The air cylinder of a small gripper is closed from below by this part, which also guides the piston rod. Datum: middle of its underside; x along the stroke, y rearward, z up.

- **Underneath:** a flat steel face with a 28 × 19 mm opening in its middle.
- **Around:** an oval seat of 37.6 × 21.6 mm with a shoulder at z 5.65. The shoulder must not clamp this part.
- **Air:** a 1.6 mm passage arrives from the +x end at y −7.9, z 4.4, and must reach the room above.
- **Rod:** 7.97 mm, sliding 7 mm.
- **Piston:** comes down to z 5.8; a round recess in it, 14.6 mm wide, reaches z 8.3.
- **Bought parts:** lined bush 8 × 10 × 5 mm, lobed rod seal 1.78 mm thick, O-ring 1.5 mm thick.

At 8 bar the air presses down with 530 N, and the rod may push sideways with 690 N. It should fit either way round. 4,000 a year.

Two seals and a bush have to share one axis, so the cover is milled from 6061-T6 bar, with the rim and the bush seat cut in one holding, and then anodised.

It is 5.5 mm thick, which leaves 0.15 mm under the shoulder. Across the 19 mm opening the air gives about 0.75 × 0.8 × 19² / 5.5² = 7 MPa away from the bore.

The bush presses in from below and closes most of the lower side of the rod seal's groove, so the seal is folded in first. The side load on the bush is 690 / (8 × 5) = 17 MPa. A 14 mm boss, 8 mm high in all, houses the seal inside the piston's recess and saves height in the cylinder.

The O-ring lies low in the rim, at z 0.8 to 2.8, and is squeezed by 20%. Above it a notch leads the air from the passage to the room under the piston. A second notch, diagonally opposite, makes the cover fit either way round.

The model, in OpenSCAD:

```openscad
// Cover.

$fn = 96;

BORE_L = 36;
BORE_W = 20;
ROD_SIZE = 8;
GLAND_W = 2;
GLAND_DEPTH = 1.2;
QUAD_W = 2.2;
QUAD_DEPTH = 1.55;
LAND = 0.8;  // beside a seal's groove
SEAT = 0.8;  // its seat is wider than the bore, so the piston's seal passes the lower passage untouched
COVER_T = 5.5;
COVER_PLAY = 0.04;
BUSH_D = 10;
BUSH_L = 5;
BOSS_D = 14;
BOSS_TOP = BUSH_L + QUAD_W + LAND;
ROD_HOLE = 8.2;
NOTCHES = [[14, -7], [-14, 7]];  // let the air under the piston, either way round
NOTCH_D = 6;
NOTCH_FLOOR = GLAND_W + 2 * LAND;
eps = 0.01;

// The cylinder's section, smaller by inset all round.
module oval(inset = 0) {
    hull()
        for (side = [-1, 1])
            translate([side * (BORE_L - BORE_W) / 2, 0])
                circle(r = BORE_W / 2 - inset);
}

// A groove round an oval, from z up, with its root so far inside the bore.
module gland(z, width, inset) {
    translate([0, 0, z])
        linear_extrude(width)
            difference() {
                oval(-SEAT);
                oval(inset);
            }
}

module notches() {
    for (p = NOTCHES)
        translate([p[0], p[1], NOTCH_FLOOR])
            cylinder(d = NOTCH_D, h = COVER_T - NOTCH_FLOOR + eps);
}

module boss() {
    cylinder(d = BOSS_D, h = BOSS_TOP);
}

module rod_hole() {
    translate([0, 0, -eps])
        cylinder(d = ROD_HOLE, h = BOSS_TOP + 2 * eps);
}

module bush() {
    translate([0, 0, -eps])
        cylinder(d = BUSH_D, h = BUSH_L + 2 * eps);
}

module quad() {
    translate([0, 0, BUSH_L])
        cylinder(r = ROD_SIZE / 2 + QUAD_DEPTH, h = QUAD_W);
}

difference() {
    union() {
        difference() {
            linear_extrude(COVER_T)
                oval(COVER_PLAY - SEAT);
            gland(LAND, GLAND_W, GLAND_DEPTH - SEAT);
            notches();
        }
        boss();
    }
    rod_hole();
    bush();
    quad();
}
```
